We need 200,000 a year of the nut that compresses the stem seal of a garden tap. Heights are in mm from the top face of the body's neck.

1. The neck has a male 13/16-28 UN thread from −0.4 to −3.9, then a 19.4 mm relief down to −5.8.
2. The seal is a rubber ring on the neck's top, 18.2 mm across on the stem. Its edge is 2.5 high; from there a 25° cone rises inward. It must be squeezed by 0.55 over the whole cone, and its 676 mm³ must then fill the room.
3. The 9 mm stem turns and slides through the nut.
4. The handle's hub comes down to 9.9.
5. The 23 mm spanner used on the tap's inlet should fit.
6. Rubber pressure can reach 15 MPa when the handle is forced.
7. The nut needs about a turn in reserve as the seal wears. It stands outdoors.

The spanner size is also a bar size, so I cut the nut from 23 mm hexagon bar in C360 brass, bore and thread it from the open end, cone the top and tumble it.

Inside, 5.1 mm of thread gives way to a 19.7 mm bore that clears the rubber ring, and then to a 25° roof parallel to the ring's cone. Tightened, the roof's edge stands 1.6 mm above the neck, which gives the squeeze and leaves no void. About 1 mm of travel, one turn, remains before the bore's step meets the neck.

The hole is 9.2 mm, so it guides the stem with 0.1 mm a side. The nut is 10.2 mm tall and ends 3.9 mm below the hub.

At 15 MPa the rubber pushes on 271 mm², out to the thread, with 4.1 kN. Over 3.6 mm of engaged thread, with about 113 mm² in shear, that is 36 MPa.

The model, in FreeCAD:

```python
"""Packing nut. z = 0 is its open end, 4.2 mm below the neck's top face when tightened; the roof is up."""

from math import cos, radians, sin, tan

import FreeCAD as App
import Part
from FreeCAD import Vector

SLOPE = tan(radians(30))  # of the corner chamfer at the open end
NUT_THREAD = 20.64
PLAY = 0.2  # of the stem's hole, on the diameter
NUT_AF, NUT_CORNER_D, NUT_LAND_D, NUT_FLAT_H = 23, 25.3, 22.6, 5.9
NUT_MOUTH_D = 21
NUT_H, NUT_CONE = 10.2, 35
NUT_BORE, NUT_THREAD_DEPTH, ROOF_RIM, ROOF_CONE = 19.7, 5.1, 5.8, 25
SHANK_D = 9
ROOF_SLOPE = tan(radians(ROOF_CONE))
ROOF_TOP = ROOF_RIM + (NUT_BORE - SHANK_D - PLAY) / 2 * ROOF_SLOPE

flat, corner, thread, hole = NUT_AF / 2, NUT_CORNER_D / 2, NUT_THREAD / 2, (SHANK_D + PLAY) / 2
cone, land, lead = tan(radians(NUT_CONE)), NUT_LAND_D / 2, (NUT_MOUTH_D - NUT_THREAD) / 2

profile = [
    (thread + lead, 0),
    (land, 0),
    (corner, (corner - land) * SLOPE),
    (corner, NUT_FLAT_H - (corner - flat) * cone),
    (flat - (NUT_H - NUT_FLAT_H) / cone, NUT_H),
    (hole, NUT_H),
    (hole, ROOF_TOP),
    (NUT_BORE / 2, ROOF_RIM),
    (NUT_BORE / 2, NUT_THREAD_DEPTH),
    (thread, NUT_THREAD_DEPTH),
    (thread, lead),
]
# drawn in the YZ plane, so that the seam falls on a flat and not on a corner
wire = Part.makePolygon([Vector(0, r, z) for r, z in profile + profile[:1]])
turned = Part.Face(wire).revolve(Vector(0, 0, 0), Vector(0, 0, 1), 360)

radius = flat / cos(radians(30))
hexagon = Part.makePolygon([
    Vector(radius * cos(radians(60 * (i % 6))), radius * sin(radians(60 * (i % 6))), 0)
    for i in range(7)
])
nut = Part.Face(hexagon).extrude(Vector(0, 0, NUT_H)).common(turned)

result = nut
Part.show(result)
```
